An outdoor electrical cabinet is a folded tray with an open front. Its door carries a soft gasket, and the bare edges of the tray's walls are too thin to seal on. This part gives the gasket a face to land on.

- Outside of the walls: 600 × 700 mm, in 1.5 mm steel sheet.
- Gasket: 10 mm wide, with its middle on a rectangle of 575 × 675 mm.
- The door may sit up to 3 mm off in any direction.
- A ready-wired mounting plate of 540 × 640 mm goes in through the opening after this part is fixed.
- Rain and dust must stay out at the corners too.
- 24 cabinets a year, one part each.

The gasket and the mounting plate pull in opposite directions: one wants a wide rim, the other a large opening. A rim 25 mm wide settles both. The gasket lands on its middle with 7.5 mm to spare on each side, more than the door's 3 mm. The opening is 550 × 650 mm, so the plate passes with 5 mm a side.

I cut the rim as one flat frame from 1.5 mm DC01 sheet. Flanges folded from the four walls would meet in mitres at the corners, just where the gasket needs an unbroken face. The price is a large offcut from the middle.

The frame has the walls' thickness and steel, so the two weld evenly. It is welded all round to their edges, dressed flat and coated with the cabinet. The outer corners have a 1.5 mm radius and the inner ones 4 mm. Left square, the cut edges round the opening would cut a hand that reaches in, so I have them ground off by 0.3 mm, front and back, before coating. The model draws them square.

The model, in CadQuery:

```python
"""Cabinet flange. Welded all round to the walls' edges, and dressed flat."""

import cadquery as cq

SHEET = 1.5
CABINET_LENGTH, CABINET_WIDTH = 600, 700
CABINET_FLANGE = 25  # the return flange round the opening; the gasket lands on its middle, with 7.5 to spare each way


def slab(length, width, radius, z0, z1):
    return (
        cq.Workplane("XY", origin=(0, 0, z0))
        .rect(length, width)
        .extrude(z1 - z0)
        .edges("|Z")
        .fillet(radius)
    )


def cabinet_rim(width, t, outer_r, inner_r):
    """A frame that wide, centred on the cabinet's flange."""
    length, across = CABINET_LENGTH - CABINET_FLANGE, CABINET_WIDTH - CABINET_FLANGE
    outer = slab(length + width, across + width, outer_r, 0, t)
    return outer.cut(slab(length - width, across - width, inner_r, 0, t))


flange = cabinet_rim(CABINET_FLANGE, SHEET, SHEET, 4)  # the opening's edges are ground off 0.3, front and back, before coating; they are drawn square

result = flange
```
